A slam latch keeps a machine's hood shut by catching a 3 mm striker plate, and this part carries the latch on a level steel ledge. Take as datum the point on the ledge below the bolt, in the striker's middle plane: the latch's axis runs crosswise 26 mm above it, its M16x1.5 thread occupies the space from 4 to 16 mm to one side, a 19 mm hexagon seats beyond that, and a rubber buffer 20 mm across and 8 mm high stands on the datum itself, with free ledge behind it. Someone tugging at the locked hood loads the bolt with up to 400 N upward; it lives outdoors in dust and wet, and 60 are needed a year.

The buffer sits partly under the latch, so the part cannot stand straight below its own thread. I put the foot behind the buffer, 38 mm long from 12 mm behind the axis, and let the head reach forward over it. The overhang starts 9 mm above the ledge, which leaves 1 mm over the buffer.

It is one flat profile, laser-cut from 12 mm S235 and welded along its foot. The thickness comes from the latch: all 12 mm of its thread engage. Strength does not decide it. 400 N at 31 mm from the foot's middle, and 10 mm out of the plate's plane, gives under 10 MPa at the root.

About 10 mm of steel remains round the thread above and in front, and 9 mm below. The hexagon bears fully on the face. The M16x1.5 thread is tapped before welding, and the part is powder-coated with the ledge, with a plug in the thread to keep the powder out.

The model, in CadQuery:

```python
"""Latch lug. x = 0 is the middle of its thickness, y runs to the rear and z up; the brief's datum is at (10, 78, 638)."""

import cadquery as cq

LEDGE_Z = 638
LATCH_AT = (0, 78, 664)
PLUNGER_D = 16
PLUNGER_THREAD = 12
PAD_H = 8

points = [
    (LATCH_AT[1] + 12, LEDGE_Z),
    (LATCH_AT[1] + 50, LEDGE_Z),
    (LATCH_AT[1] + 50, LATCH_AT[2]),
    (LATCH_AT[1] + 16, LATCH_AT[2] + 18),
    (LATCH_AT[1] - 18, LATCH_AT[2] + 18),
    (LATCH_AT[1] - 18, LEDGE_Z + PAD_H + 1),
    (LATCH_AT[1] + 12, LEDGE_Z + PAD_H + 1),
]
radii = [0, 0, 8, 8, 10, 4, 0]

lug = (
    cq.Workplane("YZ")
    .polyline(points)
    .close()
    .moveTo(*LATCH_AT[1:])
    .circle(PLUNGER_D / 2)
    .extrude(PLUNGER_THREAD / 2, both=True)
)
for (y, z), r in zip(points, radii):
    if r:
        lug = lug.edges("|X").edges(cq.selectors.NearestToPointSelector((0, y, z))).fillet(r)

result = lug
```
